A fixed blade shapes cotton candy as it turns on its stick, and a small free roller in front of the blade helps. This part joins the roller to the blade.

Datum: the blade's front face, and a line across it 150 mm from its tip.

- The blade is 2 mm stainless. From the line to 36 mm behind it, a strip 13 mm wide is free for the joint.
- The roller is 26 mm across and 15.6 long. It lies on the tip's side of the line, with its axis along the blade, over the strip's middle and 16 mm above the face.
- It turns on a 6 x 16 mm shoulder screw with an M5 end. A flange nut of 11.8 mm goes on behind.
- The arm can press a stick on the roller with 10 N.
- Sticky sugar, mist, food contact; 200 a year.

One bend does the job: an upright leg for the screw and a foot on the blade. I laser-cut and bend it from 2 mm stainless 304, weld the foot on all round, also under the bend, so that no sugar creeps beneath it, grind the seams flush with the blade's edges, then coat it with PTFE so that sugar lets go.

The bracket is 13 mm wide, like the free strip, so nothing stands over the blade's edge to catch threads. That is also just enough for the 11.8 mm nut. The foot is 24 mm long, and the leg stands 25 mm high with its 5.3 mm hole at 16. The screw's M5 end is up to 4.98 mm thick: a 5 mm hole would leave it 0.02 mm of play, which the coat would fill, so the screw might not go in. At 5.3 mm it has 0.32 mm before the coat, and the 6 mm shoulder still bears on a rim 0.35 mm wide all round.

The roller's middle lies 9 mm from the middle of the leg, so 10 N gives 90 N mm. Across the 5.3 mm hole, 7.7 mm of width is left: 90 / 5.1 = 18 MPa, which is little for this steel.

CAD program (OpenSCAD, mm):

```openscad
// Roller bracket. x runs from the line away from the blade's tip; the blade's front face is at z = 1, and the free strip reaches from y = -3 to 10.

$fn = 96;

PLATE = 2;
BEND = PLATE;  // inside radius
FRONT = 1;
TOP = 26;
REACH = 24;
SIDES = [-3, 10];
eps = 0.01;

function arc(centre, r, start, end, steps = $fn / 4) =
    [for (k = [0:steps])
        let (a = start + (end - start) * k / steps)
        centre + r * [cos(a), sin(a)]];

// The section of bent sheet, with x across and z up.
module folded(t, r) {
    centre = [r + t, FRONT + r + t];
    polygon(concat(
        [[0, TOP]],
        arc(centre, r + t, 180, 270),
        [[REACH, FRONT], [REACH, FRONT + t]],
        arc(centre, r, 270, 180),
        [[t, TOP]]
    ));
}

module bracket() {
    difference() {
        translate([0, SIDES[1], 0])
            rotate([90, 0, 0])
                linear_extrude(height = SIDES[1] - SIDES[0])
                    folded(PLATE, BEND);

        // clears the screw's M5 end, coat included; the 6 mm shoulder bears on the rim
        translate([-eps, 3.5, 17])
            rotate([0, 90, 0])
                cylinder(d = 5.3, h = PLATE + 2 * eps);
    }
}

bracket();
```
